10,000 a year of this hand. The arm carries one motor of a quadcopter. Datum: frame centre, x outwards along the arm, in mm.

- Motor on top at x = 210: M3 screws from below on a 16 or 19 circle, at 45° to the arm. Its 5 mm shaft protrudes below.
- Root clamped between plates 7 apart, reaching x = 40.8. M3 screws at x = 21.57 and 33.57.
- Root seat: two faces at ±45° to the arm, meeting at x = 6.36, corners of radius 2.5. A wall runs along the arm at y = 7.3.
- On the other side the plates' edge is an arc of radius 17.5, centred 35 from the datum at −45°.
- Loads: 30 N up, or 50 N down, at the motor.
- Outdoors, wet. Light and stiff; changed in the field.

Bending decides this part. I rout it from 7 mm 7075-T6 sheet, which fills the clamp, and make it 14.5 mm wide to run 0.05 mm off the wall.

- Solid, it would be needlessly heavy. Four pockets, 5.8 mm deep, start at x = 48, outside the clamp, and widen from 6.5 to 12 mm as the bending falls.
- At their start 50 N × 162 mm over 74 mm³ gives 109 MPa, against a yield of about 500 MPa.
- Three diagonal ribs resist twist. The pockets open downwards, so they hold no water. The arm is anodised, as bare 7075 pits in the wet.
- The root is a square wedge with 3 mm corners, rounder than the seat's, so its faces bear first. Its 3.1 mm holes keep it close on the screws.
- The pad is 28 mm across, with four slots that cover both bolt circles and a 6.5 mm hole for the shaft. It ends in a hooked point.
- A 0.3 mm chamfer underneath leads the root into the clamp.

The model, in CadQuery:

```python
"""Arm. The front right and rear left arm."""

from math import acos, asin, atan2, cos, hypot, pi, radians, sin, sqrt
import cadquery as cq

ARM_T = 7  # fills the gap between the clamp plates
SCREW_HOLE_D = 3.2
STACK_PITCH = 30.5
MOTOR_DIAGONAL = 420
MOTOR_R = MOTOR_DIAGONAL / 2
ARM_ANGLE = 45
ARM_W = 14.5
INNER_SCREW_R = STACK_PITCH / sqrt(2)
OUTER_SCREW_R = INNER_SCREW_R + 12
PAD_R = 14
PAD_NECKS = (13.7, 16)  # from the motor back to the shank: round side, hook side
PAD_NECK_R = 3
HOOK_TIP = (19.4, 12.1)  # from the motor
HOOK_BACK_R = 42
HOOK_THROAT_R = 8
TIP_R = 0.4
MOTOR_CIRCLES = (16, 19)  # standard M3 motor bolt circles
MOTOR_BORE_D = 6.5
ROOT_R = 3
ROOT_HOLE_D = 3.1
ARM_CHAMFER = 0.3  # round the underside; it leads the root in between the clamp plates
POCKET_START_R, POCKET_END_R = 48, 198
POCKET_START_W, POCKET_END_W = 6.5, 12
POCKET_DEPTH = 5.8
POCKET_CORNER_R = 2.2
RIBS, RIB_PITCH, RIB_RUN = 3, 30, 3.5  # diagonal ribs brace the outer part against twisting; the run is their width along the arm
BODY_X = 17.5
ARM_EDGE = ARM_W / sqrt(2)  # from the frame's centre to where the arm's edge crosses the frame's own axes, at 45° to the arm
WAIST_R = (BODY_X - ARM_EDGE) / (sqrt(2) - 1)
WEB_W = 9  # width of the webs that part the four arm roots; their sides are the faces of the root seats


def arm_pockets():
    """A tapered channel, parted by a zigzag of ribs. A corner is (distance from the middle of the frame, side)."""
    taper = (POCKET_END_W - POCKET_START_W) / (POCKET_END_R - POCKET_START_R)
    knees = [(POCKET_END_R - k * RIB_PITCH, (-1) ** k) for k in range(RIBS + 1)]
    last_r, last_side = knees[-1]
    bays = [[(POCKET_END_R, -1), knees[0], (POCKET_END_R - RIB_PITCH + RIB_RUN, -1)],
            *[[(r + RIB_PITCH - RIB_RUN, -side), (r, side), (r - RIB_PITCH + RIB_RUN, -side)] for r, side in knees[1:-1]],
            [(last_r + RIB_PITCH - RIB_RUN, -last_side), knees[-1], (POCKET_START_R, last_side), (POCKET_START_R, -last_side)]]
    return [
        cq.Workplane()
        .polyline([(r, side * (POCKET_START_W + (r - POCKET_START_R) * taper) / 2) for r, side in bay])
        .close()
        .extrude(POCKET_DEPTH)
        .edges("|Z")
        .fillet(POCKET_CORNER_R)
        for bay in bays
    ]


edge = ARM_W / 2
root_face = WEB_W / 2
apex = (root_face * sqrt(2), 0)
shoulder = (apex[0] + edge, edge)
waist_x = BODY_X + WAIST_R
flare_x = waist_x - sqrt(WAIST_R**2 - root_face**2)
flare = ((flare_x + root_face) / sqrt(2), (root_face - flare_x) / sqrt(2))
flare_start = (waist_x / sqrt(2), -edge)
round_neck, hook_neck = (MOTOR_R - PAD_NECKS[0], -edge), (MOTOR_R - PAD_NECKS[1], edge)
blend_angle = pi + atan2(edge, PAD_NECKS[0]) + acos(PAD_R / hypot(edge, PAD_NECKS[0]))
throat_angle = radians(ARM_ANGLE) - asin((HOOK_TIP[0] - HOOK_TIP[1]) / sqrt(2) / PAD_R)  # the hook's inner edge runs fore and aft
blend, throat = ((MOTOR_R + PAD_R * cos(angle), PAD_R * sin(angle)) for angle in (blend_angle, throat_angle))
tip = (MOTOR_R + HOOK_TIP[0], HOOK_TIP[1])

outline = (
    cq.Workplane()
    .moveTo(*hook_neck)
    .lineTo(*shoulder)  # the root is a wedge that butts on the two faces of its seat
    .lineTo(*apex)
    .lineTo(*flare)
    .radiusArc(flare_start, WAIST_R)
    .lineTo(*round_neck)
    .lineTo(*blend)
    .radiusArc(throat, -PAD_R)
    .lineTo(*tip)
    .radiusArc(hook_neck, -HOOK_BACK_R)
    .close()
)
plan = cq.Sketch().face(outline.val())
for (x, y), radius in [
    (throat, HOOK_THROAT_R),
    (round_neck, PAD_NECK_R),
    (hook_neck, PAD_NECK_R),
    (apex, ROOT_R),
    (shoulder, ROOT_R),
    (tip, TIP_R),
    (flare, TIP_R),
]:
    plan = plan.reset().vertices(cq.selectors.NearestToPointSelector((x, y, 0))).fillet(radius)
plan.reset()

arm = cq.Workplane().placeSketch(plan).extrude(ARM_T).faces("<Z").edges().chamfer(ARM_CHAMFER)
for pocket in arm_pockets():
    arm = arm.cut(pocket)

motor_bore = cq.Workplane(origin=(MOTOR_R, 0, 0)).circle(MOTOR_BORE_D / 2).extrude(ARM_T)
motor_slots = (
    cq.Workplane(origin=(MOTOR_R, 0, 0))
    .polarArray(sum(MOTOR_CIRCLES) / 4, ARM_ANGLE, 360, 4)
    .slot2D((MOTOR_CIRCLES[1] - MOTOR_CIRCLES[0]) / 2 + SCREW_HOLE_D, SCREW_HOLE_D)
    .extrude(ARM_T)
)
root_holes = (
    cq.Workplane()
    .pushPoints([(INNER_SCREW_R, 0), (OUTER_SCREW_R, 0)])
    .circle(ROOT_HOLE_D / 2)
    .extrude(ARM_T)
)

result = arm.cut(motor_bore).cut(motor_slots).cut(root_holes)
```
